In a trumpet valve, this piece joins the piston's spring barrel to the finger button and takes the push of the return spring. Take the barrel's top face as zero. The barrel is 13.5 mm outside and tapped M12 x 0.75, 6 mm deep. The spring, 8.5 mm across, ends 1 mm below zero and pushes up with 2.2 to 3.6 N.

At rest, a felt washer with a 5.5 mm hole lies 2 mm above zero, under the valve's cap, and stops the rise. The cap's hole is 6.2 mm. The button sits 24 mm above zero on an M3 stud 5 mm long; a finger may press it with 100 N. The valve is taken apart for oiling. Yearly need: 3,600.

Everything here lies on one axis, so the stem is turned from both ends out of C360 brass bar and silver plated, with its threads masked.

The lower end is an M12 x 0.75 plug, 4.5 mm long, with a relief under its flange so that it screws fully home. A 9 mm recess in it centres the 8.5 mm spring and ends 1 mm below the barrel's top. Its wall is 1 mm at the relief.

The flange matches the barrel's 13.5 mm and is 2 mm thick, which puts its upper face against the felt. Above it the rod is 5.5 mm, to suit the felt's hole, and clears the cap by 0.35 mm all round.

The top is tapped M3 for 6 mm in an 8 mm hole, so the button's stud can't bottom. Round that thread, 100 N gives 100 / 16.7 mm² = 6 MPa.

CAD program (CadQuery, mm):

```python
"""Stem. The button's end is up; the barrel's top face, zero in the brief, lies at z = 124 here."""

from math import radians, tan
import cadquery as cq

DRILL_CONE = 0.5 / tan(radians(59))  # height of a drill's point per mm of diameter
CASING_TOP = 129
BARREL_D = 13.5
BARREL_TOP = 124
PLUG_D = 12
PLUG_Z = 119.5
SPRING_SEAT = 9
SPRING_TOP = BARREL_TOP - 1
FELT_T = 3
STEM_D = 5.5
BUTTON_Z = 148
M3 = 3
M3_CORE = 2.5
STEM_TAP = 6
STEM_DRILL = 8
FLANGE_Z = CASING_TOP - FELT_T
STEM = [(11, PLUG_Z), (PLUG_D, PLUG_Z + 0.5), (PLUG_D, BARREL_TOP - 1.7), (11, BARREL_TOP - 1.2), (11, BARREL_TOP),
        (BARREL_D, BARREL_TOP), (BARREL_D, FLANGE_Z), (STEM_D, FLANGE_Z), (STEM_D, BUTTON_Z)]


def turned(outline):
    """The solid between an outline of (diameter, z) points and the z axis."""
    points = [(0, outline[0][1]), *[(d / 2, z) for d, z in outline], (0, outline[-1][1])]
    return cq.Workplane("XZ").polyline(points).close().revolve(360, (0, 0, 0), (0, 1, 0))


def hole(d, z0, z1):
    return cq.Workplane("XY", origin=(0, 0, z0)).circle(d / 2).extrude(z1 - z0)


def drilled(d, mouth, bottom):
    """A hole that ends in the drill's point."""
    return (
        cq.Workplane("XZ")
        .polyline([(0, bottom - d * DRILL_CONE), (d / 2, bottom), (d / 2, mouth), (0, mouth)])
        .close()
        .revolve(360, (0, 0, 0), (0, 1, 0))
    )


result = (
    turned(STEM)
    .cut(hole(SPRING_SEAT, PLUG_Z, SPRING_TOP))
    .cut(drilled(M3_CORE, BUTTON_Z, BUTTON_Z - STEM_DRILL))
    .cut(hole(M3, BUTTON_Z - STEM_TAP, BUTTON_Z))
)
```
